This is the floor of a bench heat sealer for microplates. It carries the press frame and closes the case from below. Measure x from the centre line, y back from the machine's front and z up from the bench.

- Rubber feet with M4 studs at x ±62, y 68 and 335
- Two frame bars, 12 mm wide, lie on it at z 26.5, centred on y 97 and 184; M4 bolts enter them from below at x ±50
- Side walls: inner faces at x ±84, M3 screws at y 75, 205 and 335, z 16
- Rear panel: inner face at y 364.5, M3 screws at x ±55, z 16
- The front bezel ends at y 52
- Machine mass 10.2 kg; the press force stays within the frame
- Spilt samples and ethanol land ahead of y 178 and must run out; mains parts stand behind
- An earth lead ends at x −55, y 320
- 1,000 a year

The floor carries 10.2 x 9.81 = 100 N and needs upright faces on three sides, for the walls and the rear panel. I laser-cut it from 1.5 mm DC01 steel and fold it. Zinc plating protects it from spills and still lets the earth stud make contact.

All four edges turn down, to 16.5 mm below the top face. They stiffen the floor between feet that stand 267 mm apart, and the walls and rear panel screw to them. The corners are notched, so that no bend runs into the next.

A 1.5 mm sheet holds only two turns of an M4 thread. The feet and the case screws therefore get clinch nuts, in 5.4 and 4.2 mm holes. The frame bolts pass through plain 4.5 mm holes.

Six slots of 3 x 36 mm lie at y 84, 115 and 168. They miss both frame bars, and all are ahead of the rear one, so a spill drains before it reaches the mains parts.

CAD program (CadQuery, mm):

```python
"""Base."""

import cadquery as cq


def grid(xs, ys):
    return [(x, y) for x in xs for y in ys]


def pair(x, about=(0, 0)):
    return [(about[0] - x, about[1]), (about[0] + x, about[1])]


BEZEL_Y = 52
SKIRT_Z = 10
CASE_W = 170
COVER_T = 1
BEND_R = 2
SHEET_T = 1.5
FOOT_H = 25
BACK_Y = 366
INSIDE_X, BASE_Y, BASE_TOP = CASE_W / 2 - COVER_T, BEZEL_Y + 1, FOOT_H + SHEET_T
SEAM_Z = SKIRT_Z + 6
FEET, BACK_SCREWS, DRAINS = grid((-62, 62), (68, 335)), pair(55, (0, SEAM_Z)), grid((-40, 40), (84, 115, 168))
SIDE_SCREWS = grid((75, 205, 335), [SEAM_Z])
VENT = (3, 36)
BASE_STUD = (-55, 320)
PRESS_Y = 112
TIE_YS = (-15, 72)
TIE_SCREW_X = 50
CLEAR = {3: 3.4, 4: 4.5}
CLINCH_HOLE = {3: 4.2, 4: 5.4}


def folded(width, length):
    """Sheet with a skirt bent down along both sides; the bends run along Y."""

    def block(w, top, r):
        return (
            cq.Workplane("XY", origin=(0, 0, SKIRT_Z))
            .box(w, length, top - SKIRT_Z, centered=(True, True, False))
            .edges("|Y and >Z")
            .fillet(r)
        )

    return block(width, BASE_TOP, BEND_R + SHEET_T).cut(block(width - 2 * SHEET_T, FOOT_H, BEND_R))


x, y0, y1, relief = INSIDE_X, BASE_Y, BACK_Y - SHEET_T, BEND_R + SHEET_T + 1
sides = folded(2 * x, y1 - y0 - 2 * relief)
ends = folded(y1 - y0, 2 * (x - relief)).rotate((0, 0, 0), (0, 0, 1), 90)
base = sides.union(ends).translate((0, (y0 + y1) / 2, 0))

# Holes in the top
base = (
    base.copyWorkplane(cq.Workplane("XY", origin=(0, 0, BASE_TOP)))
    .pushPoints(FEET)
    .hole(CLINCH_HOLE[4])
    .pushPoints([BASE_STUD])
    .hole(4)
    .pushPoints(DRAINS)
    .slot2D(VENT[1], VENT[0])
    .cutBlind(-SHEET_T)
    .pushPoints(grid((-TIE_SCREW_X, TIE_SCREW_X), [PRESS_Y + y for y in TIE_YS]))
    .hole(CLEAR[4])
)

# Screw holes in the side and back skirts
base = (
    base.copyWorkplane(cq.Workplane("YZ", origin=(-x, 0, 0)))
    .pushPoints(SIDE_SCREWS)
    .circle(CLINCH_HOLE[3] / 2)
    .cutBlind(2 * x)
    .copyWorkplane(cq.Workplane("XZ", origin=(0, BACK_Y, 0)))
    .pushPoints(BACK_SCREWS)
    .circle(CLINCH_HOLE[3] / 2)
    .cutBlind(2 * SHEET_T)
)

result = base
```
